A rack's front leg is a tube that slides up to the upright and is held by cross bolts. One more M10 bolt, from below, has to clamp the tube's lower wall. Design the piece inside the tube's mouth that this bolt pulls on.

Take the upright's front face as the datum; it is flat for 46 mm of its width, and your piece is welded to it. The tube's mouth starts 1.5 mm forward of it. Inside, the tube is 66 mm wide and 46 mm high with 10 mm corners. The bolt stands 25 mm forward of the datum, on the centre line, and its thread is a bought weld nut with a 12.3 mm pilot, seated on your piece. A cross bolt runs through the tube's mid-height directly above.

While the joint settles, the bolt can pull down with about 750 N. The piece must spring back. Quantity: 40,000 a year.

An angle does it: one leg flat on the upright for the weld, and a tongue lying on the tube's lower wall for the bolt. It is bent from 3 mm strip, 40 mm wide, with both legs 40 mm long. That fits between the tube's inside corners and under its roof.

The settling load picks the steel. At the root of the tongue, 750 N x 22 mm on a 40 x 3 mm section gives 275 MPa. S235 would stay bent, so the lug is S355.

The hole is 12.5 mm for the nut's pilot. Its edge is almost 10 mm clear of the bend, which has a 6 mm inside radius, so forming doesn't pull it oval. The free corners are rounded to 6 mm. At this volume a progressive die pierces, notches, forms and parts the lug in one pass.

The model, in CadQuery:

```python
"""Lug. Its leg lies on the upright. The front leg's tube goes over the tongue low, and the bolt draws the tube's lower wall up against it."""

import cadquery as cq

TUBE_H = 50
PLATE_T = 3  # the strip
LUG_W, LUG_LEG, LUG_TONGUE, LUG_R = 40, 40, 40, 6
LUG_BOLT = 50
WELD_NUT_SEAT = 12.5

result = (
    cq.Workplane("XZ")
    .polyline([
        (0, 0),
        (LUG_TONGUE, 0),
        (LUG_TONGUE, PLATE_T),
        (PLATE_T, PLATE_T),
        (PLATE_T, LUG_LEG),
        (0, LUG_LEG),
    ])
    .close()
    .extrude(LUG_W / 2, both=True)
    # the bend, inside and outside
    .edges(cq.selectors.NearestToPointSelector((PLATE_T, 0, PLATE_T)))
    .fillet(LUG_R)
    .edges(cq.selectors.NearestToPointSelector((0, 0, 0)))
    .fillet(LUG_R + PLATE_T)
    # the corners of both ends
    .edges("(>X and |Z) or (>Z and |X)")
    .fillet(LUG_R)
    .faces("<Z")
    .workplane(origin=(LUG_BOLT - TUBE_H / 2, 0, 0))
    .hole(WELD_NUT_SEAT)
)
```
